- Gives a toy's infrared handset its nine keys, each closing a copper comb on the board below and springing back.
- Datum: the board's face, under the centre key; x across, z toward the emitter end.
- Combs: (0, 0), (0, ±11.2), (±11.2, 0), (±11.3, 18.2) and (±11, -18.5).
- The cover's outer face is 3.95 mm above the board. Its holes: 9.8 mm round at the centre, four of about 12.6 x 9.1 mm round it, four of 10 to 11 x 9.5 mm at the corners.
- Cover ribs along both sides leave 0.85 mm above the board.
- Two 2 mm locating pins at (-14, -9.5) and (14, 9.2); a 3 mm lamp at (0, 21.9); solder joints at (0, -19.2).
- The board is 35 x 52 mm.
- Contact through a bought conductive pill, 4 x 0.5 mm.
- Children's fingers, up to 10 N. 200,000 a year.

Nine separate keys with springs would mean many small parts. One silicone sheet, pressed over nine carbon pills, makes keys, springs and contacts together, and silicone keeps its spring.

The sheet is 1 mm thick. The cover's ribs squeeze it by 0.15 mm, which holds its edges down. Each key stands on a conical web about 0.5 mm thick that snaps through under the finger. The pill hangs 0.8 mm above its comb, and that is the stroke.

Key tops reach 5.55 mm above the board, 1.6 mm out of the cover. Fully pressed they still stand 0.8 mm proud, so a finger feels the end. They clear their holes by about 0.35 mm all round.

A key that traps air would feel stiff. Three channels, 1.2 mm wide and 0.3 mm deep, run under the columns of keys and open at both ends of the mat. Two holes fit the locating pins; others clear the lamp and the solder joints.

The part in FreeCAD (millimetres):

```python
"""Key mat. The keys point to -y, and the brief's datum lies at (0, -1.45, 91.5)."""

import math
import FreeCAD as App
import Part
from FreeCAD import Vector

HANDSET_SOCKET = (2, (1, 72.3), 180)
KEY_Z = 91.5
KEY_D = 9.2
KEY_TOP = 7
ARROW_KEY = [(-6, 7), (-4, 6.5), (0, 7.5), (4, 6.5), (6, 7), (6, 15), (-6, 15)]  # about the centre key, four times round
UPPER_KEY = [(5.5, 113), (5.5, 109.8), (11.5, 104), (14.8, 104.5), (14.8, 113)]
LOWER_KEY = [(4.5, 69.5), (14.7, 69.5), (14.7, 78.3), (11.8, 78.3), (4.5, 72.5)]
KEY_PADS = [(0, KEY_Z), (0, 102.7), (0, 80.3), (-11.2, KEY_Z), (11.2, KEY_Z), (-11.3, 109.7), (11.3, 109.7), (-11, 73), (11, 73)]
INDICATOR_Z = 113.4
KEYBOARD_W, KEYBOARD_Z, KEYBOARD_Y, MAT_T = 35, (66.5, 118.5), -1.45, 1
KEYBOARD_PINS, KEYBOARD_PIN_D = [(-14, 82), (14, 100.7)], 2
KEY_STROKE, PILL_D, PILL_T = 0.8, 4, 0.5
WEB_OUTSIDE, WEB_INSIDE = [(0.9, 1.1), (2.1, 0)], [(-0.5, 0.8), (0.45, 0.8), (1.7, -0.35)]  # over the board, and out from the key
VENT_W, VENT_DEPTH, VENT_PITCH, VENT_DRAFT = 1.2, 0.3, 12, 15  # air channels in the mat's underside
PULL = Vector(0, -1, 0)


def tan(degrees):
    return math.tan(math.radians(degrees))


def flipped(points):
    return [(-a, b) for a, b in points]


def oblong(a0, a1, b0, b1):
    return [(a0, b0), (a1, b0), (a1, b1), (a0, b1)]


def turned(points, degrees, about=(0, 0)):
    c, s = math.cos(math.radians(degrees)), math.sin(math.radians(degrees))
    return [(about[0] + a * c - b * s, about[1] + a * s + b * c) for a, b in points]


def at(a, b, d=0.0):
    """a and b run in the parting plane, and the height d along the mould's pull."""
    return Vector(a, -d, b)


def wire(outline, d, grow=0.0, r=0.0):
    """The outline at height d, grown all round, with corners of radius r."""
    points = [Vector(a, b, 0) for a, b in outline]
    if sum(p.cross(q).z for p, q in zip(points, points[1:] + points[:1])) < 0:
        points.reverse()
    corners = []
    for before, p, after in zip(points[-1:] + points, points, points[1:] + points[:1]):
        u, v = (p - before).normalize(), (after - p).normalize()
        bend = math.atan2(u.cross(v).z, u.dot(v))
        out = Vector(u.y + v.y, -u.x - v.x, 0).normalize()
        tip, slope = p + out * (grow / math.cos(bend / 2)), abs(math.tan(bend / 2))
        if not r or abs(bend) < 0.05:
            corners.append([tip])
            continue
        way = math.copysign(1, bend)
        radius = max(min(r, 0.45 * min((p - before).Length, (after - p).Length) / slope) + way * grow, 0.2)
        corners.append([
            tip - u * (radius * slope),
            tip - out * (way * radius * (1 / math.cos(bend / 2) - 1)),
            tip + v * (radius * slope),
        ])
    corners, edges = [[at(p.x, p.y, d) for p in corner] for corner in corners], []
    for corner, following in zip(corners, corners[1:] + corners[:1]):
        if len(corner) > 1:
            edges.append(Part.Arc(*corner).toShape())
        edges.append(Part.LineSegment(corner[-1], following[0]).toShape())
    return Part.Wire(edges)


def loft(levels, r=0.0):
    """A body through (outline, height, growth) levels."""
    return Part.makeLoft([wire(*level, r) for level in levels], True, True)


def prism(outline, d0, d1, r=0.0, draft=0.0, true_at=0.0):
    """An outline drawn out along the pull. It narrows with the height, or widens if the draft is negative."""
    return loft([(outline, d, -(d - true_at) * tan(draft)) for d in (d0, d1)], r)


def pin(a, b, d0, d1, diameter):
    """A round pin of this diameter from d0 to d1."""
    return Part.makeCylinder(diameter / 2, d1 - d0, at(a, b, d0), PULL)


def key_shapes(levels):
    """The nine keys through (height, growth) levels."""
    outlines = [*(turned(ARROW_KEY, 90 * k, (0, KEY_Z)) for k in range(4)), UPPER_KEY, flipped(UPPER_KEY), LOWER_KEY, flipped(LOWER_KEY)]
    centre = [(0, levels[0][0]), *((KEY_D / 2 + grow, d) for d, grow in levels), (0, levels[-1][0])]
    profile = Part.Face(Part.makePolygon([at(radius, KEY_Z, d) for radius, d in centre + centre[:1]]))
    return [profile.revolve(at(0, KEY_Z), PULL, 360), *(loft([(o, *level) for level in levels], 1.8) for o in outlines)]


def key_vents():
    """An air channel under each column of keys, open at both ends of the mat, so that no key works against shut-in air."""
    top, (z0, z1) = VENT_DEPTH - KEYBOARD_Y, KEYBOARD_Z
    return [prism(oblong(x - VENT_W / 2, x + VENT_W / 2, z0, z1), top - 2 * VENT_DEPTH, top, draft=VENT_DRAFT, true_at=top)
            for x in (-VENT_PITCH, 0, VENT_PITCH)]


def make_pill(x, z):
    return Part.makeCylinder(PILL_D / 2, PILL_T, at(x, z, KEY_STROKE - KEYBOARD_Y), PULL)


base, (z0, z1), socket = -KEYBOARD_Y, KEYBOARD_Z, HANDSET_SOCKET[1][1]
mat = prism(oblong(-KEYBOARD_W / 2, KEYBOARD_W / 2, z0 + 0.5, z1 - 2), base, base + MAT_T, r=1.5)
mat = mat.multiFuse(key_shapes([*((base + d, grow) for d, grow in WEB_OUTSIDE), (KEY_TOP, -0.06)])).removeSplitter()
mat = mat.makeFillet(0.5, [e for e in mat.Edges if e.CenterOfMass.y < -KEY_TOP + 0.01])
# each key stands on a conical web that snaps through, and the carbon pill in its stem bridges the comb on the board
mat = mat.cut(key_shapes([(base + d, grow) for d, grow in WEB_INSIDE]))
mat = mat.cut(key_vents())
mat = mat.multiFuse([pin(x, z, base + KEY_STROKE + 0.2, base + 2, PILL_D + 1.2) for x, z in KEY_PADS]).removeSplitter()
mat = mat.cut([make_pill(x, z) for x, z in KEY_PADS])
mat = mat.cut([pin(0, INDICATOR_Z, 0, 5, 4.2), *(pin(x, z, 0, 5, KEYBOARD_PIN_D + 0.1) for x, z in KEYBOARD_PINS)])
mat = mat.cut(prism(oblong(-2.4, 2.4, socket - 1.7, socket + 1.7), 0, 5, r=0.8))  # room for the socket's solder joints

result = mat
Part.show(result)
```
